This arm joins the left hip drive of a walking exoskeleton to the pelvic beam behind it. Datum: the hip axis and the thigh's middle plane, wearer upright.

- The drive's tongue points back and 26° up. It is 44 mm wide, ends 98 mm from the axis, and reaches from 15 mm inboard to 3 mm outboard. Four M6 screws come through it from inboard, at 77 and 90 mm, 13 mm either side of its centre line; a 4 mm coding pin, which keeps the other drives' tongues out, at 90 mm, 4 mm above that line.
- To 110 mm behind the axis, the arm swings in a 34 mm gap.
- Beam block: flat face 145 mm behind the axis, M12 pivot screw 66.5 mm above it.
- The block's three M8 index holes lie 28 mm from the pivot, 25.5° inboard, 3° inboard and 19.5° outboard of straight up. They pin the foot 2.5°, 5° and 7.5° inward.
- A 6 mm stop pin, 15 mm above the pivot.
- Loads: 110 N m about the hip, 175 N m about the pivot.
- 60 a year.

Both moments pass through one bent plate, and the gap limits its thickness. I mill it from 7075 and make it 30 mm thick, which leaves 2 mm on each side.

The tongue lies in a pocket 18 mm deep, whose walls take the hip torque so that the screws mainly clamp. Behind the pocket 12 mm is left for the M6 threads. That is the weak section: 54 mm wide less two holes. It lies 26° off the pivot's axis, so 175 N m gives 157 of twist, about 94 MPa in shear, and 77 of bending, 77 N m / 1,008 mm³ = 76 MPa. 7075 yields near 500.

At the rear the arm ends in a flat seat 52 mm high, with 21 mm of M12 thread for the pivot. When the foot leans in, the arm's top swings out by the same angle. The index threads therefore sit 28° and 8° inboard and 12° outboard, one for each hole. The first breaks toward the inner face, so a 6 mm boss thickens the arm there. The stop pin is pressed 12 mm deep.

CAD program (build123d, mm):

```python
"""Left hip arm."""

import math
from functools import cache
from build123d import *

BEAM_BACK = 165
HIP_DROP = 66.5
PITCH = {3: 0.5, 4: 0.7, 5: 0.8, 6: 1, 8: 1.25, 12: 1.75}
LEAD_IN = 0.5
TONGUE_KEYS, KEY_HOLE = {"hip": (90, 4), "knee": (71, 4)}, (4.2, 6)  # place of the coding pin, which lets each drive's tongue into its own link only; diameter and depth of its hole
TONGUE_HALF, TONGUE_ROOT, TONGUE_END, TONGUE_LAP, LINK_HALF = 22, 63, 98, 3, 15
TONGUE_SCREWS = [(x, y) for x in (77, 90) for y in (-13, 13)]
POD_BLOCK_DEEP = 20
LOCK_R, LOCK_ANGLES, SWING_PIN_R, ARM_BOSS = 28, (-28, -8, 12), 15, 6  # the hip arm has one lock thread for each of the leg's leans
ARM_ANGLE = 26


def polar(r, angle, centre=(0, 0)):
    return centre[0] + r * math.cos(math.radians(angle)), centre[1] + r * math.sin(math.radians(angle))


def turned_by(point, angle):
    return (*polar(point[1], angle + 90, polar(point[0], angle)), *point[2:])


def down(points, z):
    return [Pos(x, y, z) * Rot(180, 0, 0) for x, y in points]


def facing(way, points):
    return [Plane(point, z_dir=way).location for point in points]


def circles(points, d):
    with BuildSketch() as sketch:
        with Locations(*points):
            Circle(d / 2)
    return sketch.sketch


def rectangle(x0, x1, y0, y1, r=0):
    return contour([(x0, y0, r), (x1, y0, r), (x1, y1, r), (x0, y1, r)])


def line_through(corners, closed=False):
    """Lines and arcs, in order, through corners (x, y) or (x, y, radius)."""
    points, spans, edges = [Vector(*c[:2]) for c in corners], [], []
    for k, (corner, here) in enumerate(zip(corners, points)):
        if len(corner) < 3 or not corner[2]:
            spans.append([here])
            continue
        back, ahead = (points[k - 1] - here).normalized(), (points[(k + 1) % len(points)] - here).normalized()
        half = math.acos(back.dot(ahead)) / 2
        reach = corner[2] / math.tan(half)
        spans.append([here + back * reach, here + (back + ahead).normalized() * (corner[2] / math.sin(half) - corner[2]), here + ahead * reach])
    for span, following in zip(spans, spans[1:] + [spans[0] if closed else None]):
        if len(span) == 3:
            edges.append(Edge.make_three_point_arc(*span))
        if following and (following[0] - span[-1]).length > 1e-6:
            edges.append(Edge.make_line(span[-1], following[0]))
    return edges


def flat_face(edges):
    face = Face(Wire(edges))
    return face if face.normal_at().Z > 0 else -face


def contour(corners):
    return flat_face(line_through(corners, closed=True))


def pad(sketch, z0, z1, plane=Plane.XY, mode=Mode.ADD):
    extrude(plane.offset(z0) * sketch, amount=z1 - z0, dir=plane.z_dir, mode=mode)


def pocket(sketch, z0, z1, plane=Plane.XY):
    pad(sketch, z0, z1, plane, Mode.SUBTRACT)


def sink(places, steps):
    """Holes down from each place, by steps of (diameter, depth)."""
    tool = Solid.revolve(Plane.XZ * contour([(0, 0), *((d / 2, -z) for d, z in steps), (0, -steps[-1][1])]), 360, Axis.Z)
    add([place * tool for place in places], mode=Mode.SUBTRACT)


def drill(places, d, depth):
    sink(places, [(d, 0), (d, depth)])


def seat(places, d, depth, lead=LEAD_IN):
    sink(places, [(d + 2 * lead, 0), (d, lead), (d, depth)])


def blind_thread(places, d, depth):
    core = round(d - PITCH[d], 1)
    sink(places, [(d, 0), (d, depth), (core, depth), (core, depth + 2 * PITCH[d])])


ARM_SEAT = BEAM_BACK - POD_BLOCK_DEEP
ARM_LOCKS = [polar(LOCK_R, 180 - a, (-HIP_DROP, 0)) for a in LOCK_ANGLES]  # x and z on the arm's seat


@cache
def make_left_hip_arm():
    """Origin at the hip, x down, y to the rear."""
    along = lambda *point: turned_by(point, 90 + ARM_ANGLE)
    low, high, root = 13 - HIP_DROP, -HIP_DROP - LOCK_R - 11, TONGUE_ROOT + 1.5
    with BuildPart() as arm:
        pad(contour([along(root, -27, 3), along(TONGUE_END + 6, -27, 20), (low, ARM_SEAT - 10, 10), (low, ARM_SEAT, 2), (high, ARM_SEAT, 2), (high, ARM_SEAT - 32, 25), along(TONGUE_END - 6, 27, 40), along(root, 27, 3)]), -LINK_HALF, LINK_HALF)
        chamfer(arm.edges().group_by(Axis.Z)[-1], 1.5)
        pad(rectangle(ARM_LOCKS[0][0] - 8, ARM_LOCKS[0][0] + 8, ARM_SEAT - 27, ARM_SEAT, 2), -LINK_HALF - ARM_BOSS, -LINK_HALF)
        pocket(Rot(0, 0, 90 + ARM_ANGLE) * rectangle(40, TONGUE_END + 0.2, -TONGUE_HALF - 0.02, TONGUE_HALF + 0.02, 6.5), -LINK_HALF, TONGUE_LAP)
        pocket(circles([along(TONGUE_END + 20, 13)], 22), -LINK_HALF, LINK_HALF - 5)
        drill(down([along(*point) for point in TONGUE_SCREWS], TONGUE_LAP), 6, LINK_HALF)
        seat(down([along(*TONGUE_KEYS["hip"])], TONGUE_LAP), *KEY_HOLE, 0.3)
        blind_thread(facing((0, 1, 0), [(-HIP_DROP, ARM_SEAT, 0)]), 12, 21)
        blind_thread(facing((0, 1, 0), [(x, ARM_SEAT, z) for x, z in ARM_LOCKS]), 8, 20)
        seat(facing((0, 1, 0), [(-HIP_DROP - SWING_PIN_R, ARM_SEAT, 0)]), 5.98, 12, 0.3)
    return arm.part


result = make_left_hip_arm()
```
